Wanted: the end piece that joins a vacuum hose to its cleaning tools.
- Hose: corrugated polyethylene with a 1 mm wall, 38 mm outside at the crests and 32 mm inside at the roots, pitch 7 mm. It must snap on without glue and stay on when the user drags the machine by it.
- Tools: sockets 32 mm at the mouth, narrowing 1° per side, 33 mm deep. They push on by hand and hold by wedging, also after wear.
- The user grips it to twist tools off, so at least 40 mm stays bare between hose and tool.
- Clear bore at least 25 mm, so that debris passes.
- It gets dropped on concrete and used wet, from 0 to 40 °C.
- 200,000 a year.

Both ends hold without fasteners, so the fits do the work. HDPE is tough when dropped and gives enough for the barbs to snap home.

The hose end is a spigot, 32.08 mm across and 25 mm long. Its three barbs, 0.75 mm high and 7 mm apart, each catch behind one root of the hose. A 37 mm collar stops the hose.

The tool end tapers 1° per side and measures 32.04 mm at 30 mm from its tip. The taper runs on up to the collar, so a worn socket slides a little further and still wedges. From the hose's end to that gauge point there are 52 mm to hold.

The bore is 28 mm at the hose end and narrows to 26.9 mm in the middle. From there it widens again, because a core pin enters from each end and the two meet inside. Two slides form the barbs.

The model, in FreeCAD:

```python
"""Tool cuff."""

import math
import FreeCAD as App
import Part
from FreeCAD import Vector

THIN = 2
SLIGHT = 0.6
TAPER_D, TAPER_L, TAPER, TAPER_FIT = 32, 30, 1, 0.04
BARB = 0.8
HOSE_D, HOSE_ROOT, HOSE_PITCH = 38, 34, 7
HOSE_WALL, SPIGOT_L, SPIGOT_BARBS, CUFF_BORE = 1, 25, 3, 28
TOOL_CUFF = 52


def tan(angle):
    return math.tan(math.radians(angle))


def turned(points):
    """A round about Z, from its (radius, z) outline."""
    outline = [Vector(r, 0, z) for r, z in points]
    face = Part.Face(Part.makePolygon(outline + outline[:1]))
    return face.revolve(Vector(0, 0, 0), Vector(0, 0, 1), 360)


length = TOOL_CUFF

tip, spigot = -length - TAPER_L, HOSE_ROOT - 2 * HOSE_WALL + 0.08
tip_r = (TAPER_D + TAPER_FIT) / 2 - TAPER_L * tan(TAPER)
collar_r = (HOSE_D - 1) / 2
chamfer = 0.6

tube = [
    (tip_r - chamfer, tip),
    (tip_r + chamfer * tan(TAPER), tip + chamfer),
    (tip_r + (-THIN - tip) * tan(TAPER), -THIN),
    (collar_r - THIN * tan(SLIGHT), -THIN),
    (collar_r, 0),
    (spigot / 2, 0),
]

# each barb snaps in behind a root of the hose
for k in range(SPIGOT_BARBS):
    r, z = spigot / 2, (k + 1) * HOSE_PITCH - 1.15
    tube += [
        (r, z),
        (r + BARB - 0.05, z),
        (r + BARB - 0.05, z + 0.5),
        (r, z + 3),
    ]

tube += [
    (spigot / 2, SPIGOT_L - chamfer),
    (spigot / 2 - chamfer, SPIGOT_L),
]

waist = CUFF_BORE - (SPIGOT_L + length / 2) * 2 * tan(SLIGHT)
bore = [
    (CUFF_BORE / 2, SPIGOT_L),
    (waist / 2, -length / 2),
    (waist / 2 + (-length / 2 - tip) * tan(SLIGHT), tip),
]

result = turned(tube + bore)
Part.show(result)
```
